- Carries a microscope's revolving five-port turret and covers its gear.
- Datum: the turret's axis, z 0 at the bearings' lower face. The axis leans 15° from upright.
- Illuminator above: flat seat at z 24, M4 threads at (±24, ±15).
- Bearings: preloaded pair 10 × 19 × 5, z 0 to 10. A cap and an M6 screw clamp their inner rings, 12.9 across, from below.
- Turret: teeth 112 across; top at z 14; dust lip 90 to 92 across, up to z 16.5; dimples on radius 50.5 for an M6 ball plunger.
- Gear motor on top at (64, 0): M2 threads at y ±8.5; pinion 20 across, up to z 14.
- Light: 24 across, through (0, 35, 0), leaning 15° toward the axis as it rises.
- Gear tray below z 7: four M2 screws on a 118 circle.
- Load: turret 14 N, teeth 51 N at peak torque.
- 60 a year.

Everything that places the turret is milled from one 6061 plate: seat, bearing journal and motor mount. No joint between these three can then slip.

- **Journal:** 10 across, and it stops 0.6 inside the bearings, so the cap clamps the rings and not the journal. Its shoulder of 12.5 touches the inner ring only.
- **Skirt:** bored 114, which leaves 1 round the teeth. A lobe with a room of 23 takes the pinion. The skirt's 4 mm wall holds the tray's M2 threads.
- **Dust groove:** the turret's lip runs in it with 0.6 all round. Grease and wear from the detent must pass this bend before they reach the light.
- **Roof:** 9 thick. The M4 heads are sunk 5 from below, clear of the turning plate 1 mm away, and 4 remains under them.

The light's hole is bored at 15° through the roof, and the plunger has an M6 thread at (-50.5, 0).

CAD program (FreeCAD, mm):

```python
"""Turret housing."""

import math
import FreeCAD as App
import Part
from FreeCAD import Vector


def grid(us, vs):
    return [(u, v) for u in us for v in vs]


def pair(half, middle=0):
    return (middle - half, middle + half)


def about(centre, points):
    return [(centre[0] + u, centre[1] + v) for u, v in points]


def circle_of(radius, count, start=0):
    angles = [math.radians(start + 360 * k / count) for k in range(count)]
    return [(radius * math.cos(a), radius * math.sin(a)) for a in angles]


CLEAR = {2: 2.4, 3: 3.4, 4: 4.5, 5: 5.5, 6: 6.6, 8: 9, 12: 13.5}
HEAD = {2: 3.8, 3: 5.5, 4: 7, 5: 8.5, 6: 10, 8: 13}
NIP = 0.3  # a seat is so much shallower for each bearing in it, so that the clamp bears on the narrowest rings of ISO 492
CENTRE = ((0, 0),)
FIXED_BEARING = (10, 19, 5)
LIGHT_PATH = 24
TILT = 15
PORTS = 5
PORT_R = 35
TURRET_TOP = 14
TURRET_TEETH = 110
PINION_TEETH = 18
PINION_X = (TURRET_TEETH + PINION_TEETH) / 2
HOUSING_D, HOUSING_Z, HOUSING_SCREWS = 122, (7, TURRET_TOP + 1, 24), grid(pair(24), pair(15))
GEAR_MOTOR_HOLES = grid([0], pair(8.5))
DIMPLES = circle_of(50.5, PORTS, 180)
HOUSING_CHAMFER = 1.5
DUST_LIP, DUST_LIP_TOP, DUST_GAP = (45, 46), TURRET_TOP + 2.5, 0.6  # radii of the lip between the detent's track and the ports, and its gap in the housing's groove
JOURNAL_END = 2 * NIP
LOBE_D = 28
PINION_ROOM = 23
TRAY_SCREWS = circle_of(59, 4, 45)
TRAY_GUTTER = (109, 114, 4)


def rounds(d, start, end, at=CENTRE):
    """Upright cylinders between two heights."""
    return [Part.makeCylinder(d / 2, end - start, Vector(x, y, start)) for x, y in at]


def counterbores(thread, face, seat, end, at):
    return rounds(CLEAR[thread], face, end, at) + rounds(HEAD[thread] + 1, face, seat, at)


def sunk_caps(thread, face, end, at):
    """Counterbores that sink a cap screw's head just under the face."""
    return counterbores(thread, face, face + thread + 1, end, at)


def port(k):
    turn = App.Placement(Vector(), App.Rotation(Vector(0, 0, 1), 360 * k / PORTS))
    return turn * App.Placement(Vector(0, PORT_R, 0), App.Rotation(Vector(1, 0, 0), TILT))


def housing_plan():
    """The round housing and the pinion's lobe, with fillets where they meet."""
    body, lobe, fillet = HOUSING_D / 2, LOBE_D / 2, 7
    pinion = Vector(PINION_X, 0, 0)
    x = ((body + fillet) ** 2 - (lobe + fillet) ** 2 + PINION_X ** 2) / (2 * PINION_X)
    centre = Vector(x, math.sqrt((body + fillet) ** 2 - x ** 2), 0)
    to_body = centre * (-1 / (body + fillet))
    to_lobe = (pinion - centre) * (1 / (lobe + fillet))
    middle = to_body + to_lobe
    middle.normalize()
    on_body, on_fillet, on_lobe = [centre + way * fillet for way in (to_body, middle, to_lobe)]

    def below(p):
        return Vector(p.x, -p.y, 0)

    arcs = [
        Part.Arc(on_body, Vector(-body, 0, 0), below(on_body)),
        Part.Arc(below(on_body), below(on_fillet), below(on_lobe)),
        Part.Arc(below(on_lobe), Vector(PINION_X + lobe, 0, 0), on_lobe),
        Part.Arc(on_lobe, on_fillet, on_body),
    ]
    return Part.Face(Part.Wire([arc.toShape() for arc in arcs]))


skirt, under, top = HOUSING_Z
shoulder, journal, plan = 2 * FIXED_BEARING[2], FIXED_BEARING[0] / 2, housing_plan()
plan.translate(Vector(0, 0, skirt))
housing = plan.extrude(Vector(0, 0, top - skirt))
rim = [e for e in housing.Edges if e.CenterOfMass.z > top - 0.01]
housing = housing.makeChamfer(HOUSING_CHAMFER, rim)

groove_top = DUST_LIP_TOP + DUST_GAP
groove = rounds(2 * (DUST_LIP[1] + DUST_GAP), under, groove_top)[0].cut(
    rounds(2 * (DUST_LIP[0] - DUST_GAP), under, groove_top)[0]
)
housing = housing.cut(rounds(TRAY_GUTTER[1], skirt, under)[0])
housing = housing.cut(rounds(PINION_ROOM, skirt, under, [(PINION_X, 0)])[0])
housing = housing.cut(groove)
housing = housing.cut(rounds(2, skirt, under, TRAY_SCREWS))

post = rounds(2 * journal, JOURNAL_END, shoulder) + rounds(2 * 6.25, shoulder, under)
housing = housing.fuse(post).removeSplitter()

housing = housing.cut(
    rounds(6, under, top, DIMPLES[:1])
    + rounds(8, under, top, [(PINION_X, 0)])
    + sunk_caps(2, under, top, about((PINION_X, 0), GEAR_MOTOR_HOLES))
    + sunk_caps(4, under, top, HOUSING_SCREWS)
    + rounds(6, 0, 17)
)
light = Part.makeCylinder(LIGHT_PATH / 2, 20, Vector(0, 0, 10))
housing = housing.cut(light.transformed(port(0).toMatrix()))

result = housing.removeSplitter()
Part.show(result)
```
